- Holds the motor of a lead screw that shifts an X-ray detector sideways on its tray.
- Datum: the tray's flat back. The screw's axis runs parallel to it, 18 mm above.
- Motor: 32 mm across, with two ears on a line parallel to the tray, M4 threads 8 mm deep, 23 mm either side of the axis; ears reach 29 mm. M4 × 20 screws enter from the side away from the motor.
- The 10 mm lead screw passes through.
- Tray: 8 or 10 mm thick, with two holes for M5 × 20 countersunk screws from its far side, 14 mm either side of the axis.
- Thrust along the screw: 340 N in use, 680 N at peak, both ways.
- Two per machine, 500 a year. Indoor, carried on a moving arm.

This is a small upright block between motor and tray, and a flat piece of aluminium 6061-T6 plate covers it without bending or welding.

The M4 × 20 screws fix the thickness: 8 mm belong to the motor's ears, so the plate is 12 mm. The face is 60 × 35 mm, just larger than the ears' 58 mm and the motor's top edge at 34 mm. A 14 mm hole clears the lead screw.

Two M5 threads enter the lower edge, centred in the 12 mm. They are 15 mm deep, because the screws reach 12 mm beyond the thinner tray.

Thrust tips the plate about its foot. At peak that is 680 × 18 = 12,240 N mm, held over half the thickness, 6 mm: about 1 kN for each M5 screw, which it bears easily.

The model, in CadQuery:

```python
"""Shift hanger."""

import cadquery as cq

CLEAR = {2: 2.4, 3: 3.4, 4: 4.5, 5: 5.5, 6: 6.6, 8: 9, 10: 11, 12: 13.5, 16: 17.5, 20: 22}  # ISO 273 medium
MOTOR_EARS = [(0, -23), (0, 23)]
SHIFT_AXIS = (-130, 18)
SHIFT_MOTOR_X = 180
SHIFT_HANGER_SCREWS = [(SHIFT_MOTOR_X - 6, SHIFT_AXIS[0] + dy) for dy in (-14, 14)]

y, z = SHIFT_AXIS
hanger = (
    cq.Workplane("YZ", origin=(SHIFT_MOTOR_X - 12, 0, 0))
    .moveTo(y, 35 / 2)
    .rect(60, 35)
    .pushPoints([SHIFT_AXIS])
    .circle(14 / 2)
    .pushPoints([(y + v, z + u) for u, v in MOTOR_EARS])
    .circle(CLEAR[4] / 2)
    .extrude(12)
)
screws = cq.Workplane("XY").pushPoints(SHIFT_HANGER_SCREWS).circle(5 / 2).extrude(15)

result = hanger.cut(screws)
```
